This part covers the display of a hand-held scale and keeps rain out. Take the centre of the window and the cover's front face as datum. The cover is 2 mm thick. Its window is 30 x 18 mm with 0.8 mm corners. From behind, the opening widens to 32.6 x 20.6 mm, with 1 mm corners, over the rear 1 mm of the wall. At the middle of each short side a recess about 4 mm high runs a further 2.1 mm outward. The display's glass lies flat against the cover's rear face, so nothing may stand out behind. The user reads 4 digits through the part outdoors, and the tool gets laid face down on stones and boat decks. It must not come out when pressed from the front. Yearly need: 30,000.

Clear polycarbonate, because the tool gets knocked and acrylic cracks more easily. It is injection moulded in a polished tool.

The shape is a stepped block. A flange of 32.4 x 20.4 x 1 mm fills the wider rear part of the opening and ends flush with the cover's rear face, where the display's glass backs it against a push from the front. It laps the window by 1.2 mm on every side, which gives a bonding face that seals. The middle, 29.8 x 17.8 mm, fills the window with 0.1 mm of play a side, so there is no deep ledge for dirt.

The total thickness is 1.7 mm, so the face lies 0.3 mm below the cover's and is spared when the tool lies face down on something flat. The gate goes on a short edge of the flange, where the cover hides it and the recess takes its stub.

The model, in FreeCAD:

```python
"""Lens. Origin in the middle of its rear face, 2 mm behind the cover's front face; z points to the front."""

import FreeCAD as App
import Part
from FreeCAD import Vector

LENS_SUNK = 0.3
WINDOW_W = 30
WINDOW_H = 18
WALL = 2
LENS_LAP, LENS_FLANGE, LENS_PLAY = 1.2, 1, 0.2


def rounded_plate(width, height, thickness, radius):
    plate = Part.makeBox(width, height, thickness, Vector(-width / 2, -height / 2, 0))
    upright = [e for e in plate.Edges if abs(e.Vertexes[0].Z - e.Vertexes[1].Z) > thickness / 2]
    return plate.makeFillet(radius, upright)


flange = rounded_plate(WINDOW_W + 2 * LENS_LAP, WINDOW_H + 2 * LENS_LAP, LENS_FLANGE, 1)
window = rounded_plate(WINDOW_W - LENS_PLAY, WINDOW_H - LENS_PLAY, WALL - LENS_SUNK, 0.7)

result = flange.fuse(window).removeSplitter()
Part.show(result)
```
